The datum is the shaft shoulder on which this hub rests; heights go up from it.

- Purpose: the lower hub of a sliding-disc coupling between a vehicle's steering shaft and its reducer. The shafts may stand 0.5 mm out of line.
- Shaft: 14 mm, ending at 22 mm, with a 5 × 5 × 18 mm key centred at 11 mm.
- Disc: bronze, 38 mm outside and 20 mm bore. Its underside lies at 19 mm and has one slot across it, 10 mm wide and 4.8 mm deep, square to the key's direction.
- The hub also carries the steering's end stop: an M10 screw pointing outward opposite the key, at 9.5 mm, tightened against the shaft.
- Housing round it: 63 mm bore.
- Torque: 20 N m rated, 50 N m peak, both ways.
- Greased, under a cover; 50 needed yearly.

The key sets the material. At 50 N m it pushes with 50,000 / 7 = 7,140 N on about 13 × 2 mm of keyway flank, or 275 MPa. That would bruise mild steel, so the hub is C45.

Its 38 mm diameter matches the disc. The body is 19 mm high, and a tongue of 9.96 mm width and 4.7 mm height stands above it. That leaves 0.04 mm of sliding play in the slot and 0.1 mm under its floor, so the disc rests on the hub's face. The 14 mm bore runs right through and splits the tongue into two drivers, which bear towards the rim, where the force is least.

An M5 set screw presses on the key. The M10 hole for the stop lies opposite.

The hub is turned and reamed, then milled on both sides of the tongue, broached and cross-drilled.

CAD program (build123d, mm):

```python
"""Coupling."""

import functools
from build123d import *

SIDES = (-1, 1)  # left, right
KEY = 5  # DIN 6885 keys, 5 x 5
KEY_PROUD = 2.3
SHAFT_D = 14
SHAFT_LOW = 484
COUPLING_R = 19
COUPLING_TOP = 503
TONGUE_W = 9.96
TONGUE_H = 4.7
REDUCER_KEY = 520
STOP_D = 10
STOP_AT = (SHAFT_LOW + COUPLING_TOP) / 2
COUPLING = [(SHAFT_D / 2, SHAFT_LOW, 0.5), (COUPLING_R, SHAFT_LOW, 0.5), (COUPLING_R, COUPLING_TOP + TONGUE_H, 0.5), (SHAFT_D / 2, COUPLING_TOP + TONGUE_H, 0.5)]
piece = functools.cache
HIGH = (Align.CENTER, Align.CENTER, Align.MAX)
UP = (0, 0, 1)
FORE = (-1, 0, 0)
AFT = (1, 0, 0)


def spot(origin, z_dir=UP, x_dir=None):
    """A place whose z axis points along z_dir."""
    return Location(Plane(origin=origin, x_dir=x_dir, z_dir=z_dir))


def chamfered(section):
    """The corners of a section, each chamfer as two points."""
    points = []
    for k, corner in enumerate(section):
        here = Vector(*corner[:2])
        if len(corner) == 2:
            points.append(here)
        else:
            points += [here + (Vector(*section[n % len(section)][:2]) - here).normalized() * corner[2] for n in (k - 1, k + 1)]
    return [(p.X, p.Y) for p in points]


def outline(corners, plane=Plane.XY):
    """A sketch through corners (u, v) or (u, v, fillet radius)."""
    with BuildSketch(plane) as s:
        with BuildLine():
            Polyline([c[:2] for c in corners], close=True)
        make_face()
        for c in corners:
            if len(c) == 3:
                fillet(s.vertices().sort_by_distance((c[0], c[1], 0))[0], c[2])
    return s.sketch


def spin(section, mode=Mode.ADD):
    revolve(outline(chamfered(section), Plane.XZ), Axis.Z, mode=mode)


def block(x0, x1, y0, y1, z0, z1, mode=Mode.ADD):
    with Locations((x0, y0, z0)):
        Box(x1 - x0, y1 - y0, z1 - z0, align=Align.MIN, mode=mode)


def drill(places, d, depth):
    """Holes that enter at the places, against their z axes."""
    with Locations(places):
        Cylinder(d / 2, depth, align=HIGH, mode=Mode.SUBTRACT)


def keyway(bore, z0, z1):
    block(0, bore / 2 + KEY_PROUD, -KEY / 2, KEY / 2, z0, z1, Mode.SUBTRACT)


STOP_HOLE = spot((-COUPLING_R, 0, STOP_AT), FORE)
SET_SCREWS = [spot((COUPLING_R, 0, z), AFT) for z in (STOP_AT, REDUCER_KEY + 2)]


@piece
def make_coupling():
    """The hub on the steering shaft, whose shoulder, the datum, lies at z = 484 here; its tongue runs along y."""
    with BuildPart() as p:
        spin(COUPLING)
        for s in SIDES:
            block(*sorted((s * TONGUE_W / 2, s * COUPLING_R)), -COUPLING_R, COUPLING_R, COUPLING_TOP, COUPLING_TOP + TONGUE_H, Mode.SUBTRACT)
        keyway(SHAFT_D, SHAFT_LOW, COUPLING_TOP)
        drill(SET_SCREWS[:1], 5, COUPLING_R)
        drill([STOP_HOLE], STOP_D, COUPLING_R)
    return p.part


result = make_coupling()
```
